Between a micro servo and the crank of a tilting fan frame we need a connection that gives. The servo has plastic gears, and children will force the frame by hand.

With the frame at a stop, horn and crank each offer a 1.0 mm hole. The holes are 16 mm apart fore and aft, at one height, with their axes across the craft. Both inboard faces are at x = 16.9 from the midline; the horn is 1.2 mm thick, the crank 1.8. You enter from inboard, and a wall at x = 14.55 is fitted afterwards, with a foot 0.7 mm thick that stands out to x = 14.85, 8 mm below the holes. Outboard there is room to x = 20, and below the holes 15 mm.

After the frame has met its stop, the horn moves on, which leaves the holes 2.8 mm further apart at one stop and 1.8 mm closer at the other. You must then pull the crank with at least 2.2 N, or push it with 1 N. With the frame forced to its other stop the difference is 7.2 mm, and you must spring back. Expect splashes. 50,000 a year.

The pull asks for at least 2.2 / 2.8 = 0.8 N/mm, the push for less, and forcing for 7.2 mm of travel without a set. A coil spring on a rod would need guides. One bent wire does both jobs, and stainless spring steel stands the splashes.

The wire is 0.9 mm thick, for 1.0 mm holes, and forms a U with a coil at each lower corner. Each coil has 2.25 turns of 2.5 mm mean radius, centred 7 mm below the holes. With the legs and the bar between them, this comes to about 1.2 N/mm, so the crank is pulled with 3.4 N or pushed with 2.2 N. Forced through 7.2 mm it carries 8.6 N. At the lowest point, 8.6 x 9.5 mm over a section modulus of 0.072 mm³ is about 1,130 MPa. Inside the coils their curve adds 15%, which makes about 1,300 MPa, or some 70% of the strength of hard stainless wire this thin. As the pull opens the coils, that is at the limit: they must be stress-relieved after winding, and may still take a slight set. The pull can spare (3.4 - 2.2) / 1.2 = 1.0 mm of it. To have the set over before use, each link must be pulled open once by 8 mm after the stress relief, and wound narrower by as much as it then stays open, so that its hooks end up 16 mm apart.

Both hooks point outboard, so the link slides into horn and crank in one move. The wall then keeps it there. Its foot clears the coils by less than 0.1 mm, so they may brush it.

The part in CadQuery (millimetres):

```python
"""Link. A servo saver of spring wire: a U with a coil at each corner. Both hooks point the same way, and slide into horn and crank together.
x = 0 lies 15.3 outboard of the midline; y runs aft and z up from the horn's hole"""

import cadquery as cq

LINK_L = 16
LINK_D = 0.9
LINK_BEND = 1.5
LINK_LEG = 4
COIL_R, COIL_DROP, COIL_TURNS, COIL_PITCH = 2.5, 7, 2.25, 1  # 1.2 N/mm; with the frame forced through its whole swing, 1130 MPa in the bar and 1300 inside the coils

rise, bottom = COIL_TURNS * COIL_PITCH, -COIL_DROP - COIL_R

hook = (
    cq.Workplane("XZ")
    .moveTo(LINK_LEG, 0)
    .lineTo(LINK_BEND, 0)
    .tangentArcPoint((0, -LINK_BEND), relative=False)
    .lineTo(0, -COIL_DROP)
    .wire()
    .val()
)
coil_plane = cq.Plane(origin=(0, COIL_R, -COIL_DROP), xDir=(0, -1, 0), normal=(1, 0, 0))
coil = cq.Wire.makeHelix(COIL_PITCH, rise, COIL_R).moved(cq.Location(coil_plane))
bar = cq.Edge.makeLine(cq.Vector(rise, COIL_R, bottom), cq.Vector(rise, LINK_L / 2, bottom))
half = cq.Wire.assembleEdges(hook.Edges() + coil.Edges() + [bar])

link = (
    cq.Workplane("YZ", origin=(LINK_LEG, 0, 0))
    .circle(LINK_D / 2)
    .sweep(half, transition="transformed")
    .mirror("XZ", (0, LINK_L / 2, 0), union=True)
)

result = link
```
